- One sheet of a 70 mm stator stack, which guides the flux of a ten-pole servo motor at 1500 rpm.
- Datum: the motor's axis.
- Outside: an aluminium housing bored 164 H7 is shrunk over the stack, and must still grip at 100 °C.
- Inside: a rotor 102.5 mm across, which may run 0.04 mm off centre. Field in the gap up to about 0.9 T.
- Twelve coils, one a tooth, 78 turns of 1.0 mm wire each, wound in place by a needle 2.6 mm wide that enters between the teeth.
- End insulators locate by a peg of 2.84 mm, at radius 76.5 on each tooth's centre line.
- 1,680,000 a year.

At 1500 rpm ten poles give 125 Hz, for which 0.5 mm sheet is thin enough. A progressive die stamps it from strip that already carries bonding varnish, so 140 sheets bake into one stack without welds.

The outside is 164.25 mm, 0.25 over the housing's bore. The 104 mm bore leaves 0.75 mm to the rotor. Each tooth collects the flux of 27.2 mm of bore, so at 0.9 T a width of 15 mm keeps the iron near 1.6 T. The yoke is 7.3 mm at its thinnest, about half a tooth, because the flux splits there.

The tooth tips stand 3.5 mm apart, which lets the needle through with 0.45 mm to spare on each side. Twelve 3 mm holes take the insulators' pegs, and pilot the strip in the die.

The model, in CadQuery:

```python
"""Stator lamination."""

import math
import cadquery as cq

BORE = 164
SHEET = 0.5
SHRINK_FIT = 0.25  # the housing goes on at 170 C; at 100 C it is still 0.06 tight at least, and holds 800 N m
SLOTS, STATOR_D, STATOR_BORE = 12, BORE + SHRINK_FIT, 104
TOOTH_W, TOOTH_FROM, TOOTH_TO, TIP, SLOT_R = 15, 55, 72.3, (52.3, 12.2), 0.8
PEG_D, PEG_R = 3, 76.5  # holes that pilot the strip and take the insulators' pegs


def slot_wall():
    """Corners of a slot that lies along X, from the tip of one tooth round to the tip of the next."""
    half = math.radians(180 / SLOTS)
    c, s = math.cos(half), math.sin(half)
    side = [(x * c + y * s, y * c - x * s) for x, y in (TIP, (TOOTH_FROM, TOOTH_W / 2), (TOOTH_TO, TOOTH_W / 2))]
    return side + [(TOOTH_TO / c, 0)] + [(x, -y) for x, y in side[::-1]]


wall = slot_wall()
slot = (
    cq.Workplane("XY")
    .polyline([(STATOR_BORE / 2 - 2, wall[0][1]), *wall, (STATOR_BORE / 2 - 2, wall[-1][1])])
    .close()
    .extrude(SHEET)
    .edges("|Z")
    .filter(lambda e: TOOTH_FROM - 0.5 < e.Center().x < TOOTH_TO + 5)
    .fillet(SLOT_R)
)

lamination = (
    cq.Workplane("XY")
    .circle(STATOR_D / 2)
    .circle(STATOR_BORE / 2)
    .polarArray(PEG_R, 0, 360, SLOTS)
    .circle(PEG_D / 2)
    .extrude(SHEET)
)
for i in range(SLOTS):
    lamination = lamination.cut(slot.rotate((0, 0, 0), (0, 0, 1), (i + 0.5) * 360 / SLOTS))

result = lamination
```
